A left hip drive hangs from a waist hinge by this part. Measure from the centre of the drive's mounting face, with angles from backward toward up. The drive, 98 mm across with a 75 mm boss inward, has six M3 threads on 42.5 mm radius from 36°, with 6.1 mm counterbores, and 8 mm dowels on 43.5 mm at 66° and 126°. The 6 x 55 mm hinge pin runs fore and aft, 72 mm up and 22 mm inward, through a 17 mm barrel, 30 mm wide with its bushes, on a 16 mm neck leaning 16° inward. The barrel's 8 mm tongue, 15 mm long, rests 134° from up toward outward; the drive swings 10° in and 30° out. Loads are 23 N m across the pin and 15 N m on the tongue. Three leads run rearward, 6° above level and 29 mm outward, from two plugs to an M3 clamp cap at 75.5 mm, which screws into a 4 mm insert set hot. The plugs, 10.2 and 7.5 mm wide, lie 7 mm below and above the middle and end at 66 mm. An 80 mm hub turns 7 mm inward. Its arm, 54 mm wide and 83 mm long, swings from 30° behind straight down to 100° ahead; beyond 53.5 mm radius it reaches 3.5 mm outward of the mounting face. The drive sheds 17 W. Ten a year.

One piece has to be ring, hinge fork and cable bracket. At ten a year that points to sintered PA12, with the pin, sleeve and dowel holes reamed afterwards. Their finished sizes are 6.03, 5.98 and 7.98 mm. Sintering can stray by 0.3 mm, so a hole modelled at its finished size could come out too large for the reamer to cut, and lose its fit. The model therefore draws these holes 0.4 mm smaller, at 5.63, 5.58 and 7.58 mm, which leaves the reamer at least 0.1 mm.

A 3.25 mm wall surrounds the drive, over a 5 mm floor. The six screw holes are reamed for 6 mm steel sleeves that stand in the drive's counterbores, so the screws clamp on steel and the nylon cannot creep under them. The two dowels, 43.5 mm apart, take the moment: at most 23 N m / 43.5 mm = 530 N each, or 13 MPa on the floor.

The fork's cheeks are 9.7 mm thick, and bosses lengthen the pin's hold to 12.2 mm on each side. The slot between them ends in faces that stop the tongue. The lug's underside stays 53 mm above the drive's axis, clear of the turning hub.

Four windows in the floor bare the drive's metal to the air. Low ribs on the rear tray leave the plugs free to grip.

The model, in CadQuery:

```python
"""Left surround."""

from math import cos, hypot, radians, sin
import cadquery as cq

UPPER_UP, UPPER_OUT = 72, -22       # upper hinge from the middle of the mounting face
UPPER_RANGE = (-10, 30)
NOSE = 6                            # the plugs point this far above level
LEAN = 16                           # of the barrel's neck, in toward the waist
KNUCKLE_R, KNUCKLE_W, TAB_T, TAB_L = 8.5, 28, 8, 15      # the tab is the stop
UPPER_TAB = 150
PIN_L = 55
BUSH_FLANGE = 1
HINGE_PLAY = 0.3
PIN_HOLE = 6.03
BLOCK_T = 16
UPPER_FORK_W = 50
EAR_R = 9.5
PIN_BOSS_D = 13
FIT = 0.25                          # a side, where printed pieces slide
CASE_R = 49
BOSS_R = 37.5
MOUNT_AT = 42.5
MOUNT_DOWEL_AT = 43.5
MOUNT_DOWEL_D = 8
LIMITER_D = 6
LIMITER_FLANGE = 9


def circle_of(r, angles):
    return [(r * cos(radians(a)), r * sin(radians(a))) for a in angles]


MOUNT_HOLES = circle_of(MOUNT_AT, range(30, 360, 60))
MOUNT_DOWELS = [circle_of(MOUNT_DOWEL_AT, (s * 60, s * 120)) for s in (1, -1)]        # the first pair in the left hip, the second in the right
TIGHT = -0.02
REAM = 0.4                          # the pin, sleeve and dowel holes are drawn so much smaller, and reamed to size after sintering
RIM_R, RIM_TOP, RIM_FLOOR, MOUNT_SINK = 52.5, 26.5, 5, 1.8
LUG_ROOT, LUG_UNDER, LUG_OUT, LUG_HOLE = 46, 53, 12, (58, -14)      # the lug's underside leaves a finger's room over the arm at full flexion
TRAY_W = 31
TRAY_END = 81
TRAY_T = 6
CLAMP_X = 75.5
CLAMP_L = 11
CLAMP_Z = 27.5
TRAY_RIB = 2                        # low, so that the plugs can be gripped
VENT_W, VENT_ARC, VENT_AT, VENTS = 8, 22, 44.5, (0, 180, 240, 300)      # windows in the floor, where the housing meets the air
LUG_DOTS, LUG_DOT_UP, DOT_D = (-12, 0, 12), 66, 2


def rods(places, d, z0, z1):
    return cq.Workplane("XY", origin=(0, 0, z0)).pushPoints(places).circle(d / 2).extrude(z1 - z0)


def block(x, y, z):
    return (
        cq.Workplane("XY")
        .box(x[1] - x[0], y[1] - y[0], z[1] - z[0])
        .translate((sum(x) / 2, sum(y) / 2, sum(z) / 2))
    )


def across(y, z, d, length, x=0):
    return cq.Workplane("YZ", origin=(x, y, z)).circle(d / 2).extrude(length / 2, both=True)


def spun(point, angle):
    c, s = cos(radians(angle)), sin(radians(angle))
    return point[0] * c - point[1] * s, point[0] * s + point[1] * c


def nosed(shape):
    return shape.rotate((0, 0, 0), (0, 0, 1), NOSE)


SLOT_W = KNUCKLE_W + 2 * (BUSH_FLANGE + HINGE_PLAY)


def fork_room(swing, tab, neck, neck_t, entry):
    """What a fork leaves free: the barrel, its way in, the swing of tab and neck (angles from +y toward +z), and the pin."""
    def prism(points):
        return cq.Workplane("YZ").polyline(points).close().extrude(SLOT_W / 2, both=True)

    def fan(at, t, reach, wider=0):
        a, b = at + swing[0] - wider, at + swing[1] + wider
        return prism([spun((0, -t / 2), a), spun((reach, -t / 2), a), spun((reach + 1, 0), (a + b) / 2), spun((reach, t / 2), b), spun((0, t / 2), b)])

    half = KNUCKLE_R + 0.3
    return (
        fan(tab, TAB_T, 2 * TAB_L)
        .intersect(across(0, 0, 2 * (hypot(TAB_L, TAB_T / 2) + 0.5), SLOT_W))
        .union(fan(tab, TAB_T, KNUCKLE_R + 1.5, 6))     # relief at the tab's root
        .union(across(0, 0, 2 * (KNUCKLE_R + 0.5), SLOT_W))
        .union(prism([spun(p, entry) for p in ((0, -half), (30, -half), (30, half), (0, half))]))
        .union(fan(neck, neck_t + 1, 30))
        .union(across(0, 0, PIN_HOLE - REAM, PIN_L))
    )


def make_left_surround():
    part = rods([(0, 0)], 2 * RIM_R, -RIM_FLOOR, RIM_TOP).faces(">Z").edges().fillet(1.2)

    # lug of the upper hinge
    lug = (
        cq.Workplane("YZ")
        .polyline([
            (LUG_ROOT, -RIM_FLOOR), (LUG_UNDER - 3, -RIM_FLOOR), (LUG_UNDER, -RIM_FLOOR - 3), (LUG_UNDER, UPPER_OUT - EAR_R + 4), (LUG_UNDER + 4, UPPER_OUT - EAR_R), (UPPER_UP, UPPER_OUT - EAR_R),
            (UPPER_UP + 7, UPPER_OUT + 6), (UPPER_UP + 6, UPPER_OUT + 14), (UPPER_UP - 3, 1), (RIM_R, LUG_OUT), (LUG_ROOT, LUG_OUT),
        ])
        .close()
        .extrude(UPPER_FORK_W / 2, both=True)
        .union(across(UPPER_UP, UPPER_OUT, 2 * EAR_R, UPPER_FORK_W))
    )
    part = part.union(lug).union(across(UPPER_UP, UPPER_OUT, PIN_BOSS_D, PIN_L))
    for s in (-1, 1):
        part = part.cut(across(*LUG_HOLE, 2.5, 5, x=s * UPPER_FORK_W / 2))
    part = part.cut(rods([(x, LUG_DOT_UP) for x in LUG_DOTS], DOT_D, 0, LUG_OUT))
    room = fork_room([a - LEAN for a in UPPER_RANGE], UPPER_TAB, 0, BLOCK_T, UPPER_TAB - 180 - LEAN)
    part = part.cut(room.translate((0, UPPER_UP, UPPER_OUT)))
    part = part.cut(block((-SLOT_W / 2, SLOT_W / 2), (-5, EAR_R), (-EAR_R - 1, 0)).translate((0, UPPER_UP, UPPER_OUT)))

    # cable tray
    tray = (
        cq.Workplane("XZ")
        .polyline([(CASE_R - 2, RIM_TOP - 16), (RIM_R + 12, RIM_TOP - TRAY_T), (TRAY_END, RIM_TOP - TRAY_T), (TRAY_END, RIM_TOP), (CASE_R - 2, RIM_TOP)])
        .close()
        .extrude(TRAY_W / 2, both=True)
        .union(block((CLAMP_X - CLAMP_L / 2, TRAY_END), (-TRAY_W / 2, TRAY_W / 2), (RIM_TOP, CLAMP_Z)))
    )
    for y in (-TRAY_W / 2 + 1.25, 0, TRAY_W / 2 - 1.25):      # ribs beside and between the plugs
        tray = tray.union(block((RIM_R, CLAMP_X - CLAMP_L / 2 - FIT), (y - 1.25, y + 1.25), (RIM_TOP, RIM_TOP + TRAY_RIB)))
    part = (
        part.union(nosed(tray))
        .cut(nosed(rods([(CLAMP_X, 0)], 4, CLAMP_Z, RIM_TOP - TRAY_T)))
        .cut(nosed(rods(MOUNT_HOLES, LIMITER_D + TIGHT - REAM, -RIM_FLOOR, 0)))
        .cut(nosed(rods(MOUNT_HOLES, LIMITER_FLANGE + 2 * FIT + 0.5, MOUNT_SINK - RIM_FLOOR, -40)))
        .cut(nosed(rods(MOUNT_DOWELS[0], MOUNT_DOWEL_D + TIGHT - REAM, -RIM_FLOOR, 0)))
    )

    end = VENT_ARC / 2
    inner = circle_of(VENT_AT - VENT_W / 2, (-end, 0, end))
    outer = circle_of(VENT_AT + VENT_W / 2, (-end, 0, end))
    vent = (
        cq.Workplane("XY")
        .moveTo(*inner[0])
        .threePointArc(inner[1], inner[2])
        .threePointArc(spun((VENT_AT, VENT_W / 2), end), outer[2])
        .threePointArc(outer[1], outer[0])
        .threePointArc(spun((VENT_AT, -VENT_W / 2), -end), inner[0])
        .close()
        .extrude(-RIM_FLOOR)
    )
    for a in VENTS:
        part = part.cut(nosed(vent.rotate((0, 0, 0), (0, 0, 1), a)))

    housing = (
        cq.Workplane("XZ")
        .polyline([(0, -RIM_FLOOR), (BOSS_R + FIT, -RIM_FLOOR), (BOSS_R + FIT, 0), (CASE_R + FIT, 0), (CASE_R + FIT, RIM_TOP - 0.6), (CASE_R + FIT + 0.6, RIM_TOP), (0, RIM_TOP)])
        .close()
        .revolve(360, (0, 0, 0), (0, 1, 0))
    )
    return part.cut(housing)


result = make_left_surround()
```
